We need the fork that ends the sliding tube of a telescopic drive shaft. The stainless tube is 15 mm outside and 11.075 mm inside, and stops 24 mm from the cardan joint's centre. The joint's cross is 21.9 mm wide, with 8 mm pins 37 mm long in bushes of 10 mm outside diameter, whose 15 mm flanges, 1 mm thick, lie against the cross. The facing fork has the same ears, and its throat lies 18 mm from the joint's centre. The joint tilts 45 degrees each way while passing 16 N m, which puts 750 N on each journal. The connection to the tube must have no play and lasts for the shaft's life. The tube's far end has cross holes for its clamp bolts; this fork's pin must stand square to them, which puts it in line with the pin at the shaft's other end, or the shaft turns unevenly. At the end of the stroke a guide bush with a 24 mm collar stops against the fork, and its mouth leaves room for a weld with legs of 1.5 mm. It works in damp air above the goods, 150 a year.

A permanent joint without play, on a tube this thin, calls for a weld, so the fork is 304 like most drawn tube. A spigot 10.9 mm across and 15 mm long enters the tube, lines it up and backs the weld. Being round, it doesn't set the angle, so a jig holds the bush seats square to the tube's cross holes during welding. The weld goes through the wall, and its legs stay within 1.5 mm to clear the guide bush. With the joint tilted, the tube carries 750 × 29.5 = 22,100 N mm, which shears it by only 22,100 / 460 = 48 MPa.

The blank is turned on a thick stem, the fork is milled, and the stem is then milled down to the spigot, because a 10.9 mm stem would be a weak hold for milling.

The ears stand 24 mm apart, enough for the cross, two flanges and 0.1 mm of play. Each is 6.5 mm thick and 16 mm wide. A journal force of 750 N, 18 mm above the root, bends it with about 58 MPa. The ear tips are round with a 2 mm chamfer, so they pass the facing fork. A 25 mm hub and a cone lead the load into the tube, and the hub's face stops the guide bush; flats cut the body to 26 mm.

The part in CadQuery (millimetres):

```python
"""Cardan yoke."""

import cadquery as cq

LEAD = 0.5  # lead-in chamfer
YOKE_W, YOKE_GAP, YOKE_T, YOKE_THROAT, YOKE_FILLET, EAR_CHAMFER = 37, 24, 16, 18, 4, 2
YOKE_BACK, YOKE_HUB, YOKE_FLATS = 24, 25, 26
YOKE_SPIGOT = 15
BUSH_D = 10
PLUG_D = 10.9


def turned(corners):
    """Revolves a half section of (radius, z) about Z."""
    return cq.Workplane("XZ").polyline(corners).close().revolve(360, (0, 0, 0), (0, 1, 0))


def ear_section(over=0):
    """The outside of the ears, and the chamfer that lets their tips pass the facing fork."""
    r, top = YOKE_W / 2, YOKE_T / 2
    return [(r, top - EAR_CHAMFER), (r - EAR_CHAMFER - over, top + over)]


def fork(blank):
    """Cuts two round-ended ears with their bush seats from a blank."""
    between = (
        cq.Workplane("XY")
        .box(YOKE_GAP, 2 * YOKE_W, YOKE_W, centered=(True, True, False))
        .edges("|Y and <Z")
        .fillet(YOKE_FILLET)
        .translate((0, 0, -YOKE_THROAT))
    )
    r, f = YOKE_T / 2, YOKE_FILLET
    beside = (
        cq.Workplane("YZ")
        .moveTo(-YOKE_W, -YOKE_THROAT)
        .lineTo(-r - f, -YOKE_THROAT)
        .tangentArcPoint((-r, f - YOKE_THROAT), relative=False)
        .lineTo(-r, 0)
        .threePointArc((0, r), (r, 0))
        .lineTo(r, f - YOKE_THROAT)
        .tangentArcPoint((r + f, -YOKE_THROAT), relative=False)
        .lineTo(YOKE_W, -YOKE_THROAT)
        .lineTo(YOKE_W, YOKE_W - YOKE_THROAT)
        .lineTo(-YOKE_W, YOKE_W - YOKE_THROAT)
        .close()
        .extrude(YOKE_W, both=True)
    )
    bush_seats = cq.Workplane("YZ").circle(BUSH_D / 2).extrude(YOKE_W, both=True)
    return blank.cut(between).cut(beside).cut(bush_seats)


def yoke_section(stem, length, lead):
    """From the stem's end over the hub and its cone."""
    r, end = stem / 2, -YOKE_BACK - length
    return [
        (r - lead, end),
        (r, end + lead),
        (r, -YOKE_BACK),
        (YOKE_HUB / 2, -YOKE_BACK),
        (YOKE_W / 2, (YOKE_W - YOKE_HUB) / 2 - YOKE_BACK),
    ]


def fork_blank(section):
    ears = ear_section(1)
    return turned([(0, section[0][1]), *section, *ears, (0, ears[-1][1])])


yoke_flats = cq.Workplane("XY").box(2 * YOKE_W, YOKE_FLATS, 4 * YOKE_W)

yoke = fork(fork_blank(yoke_section(PLUG_D, YOKE_SPIGOT, LEAD))).intersect(yoke_flats)

result = yoke
```
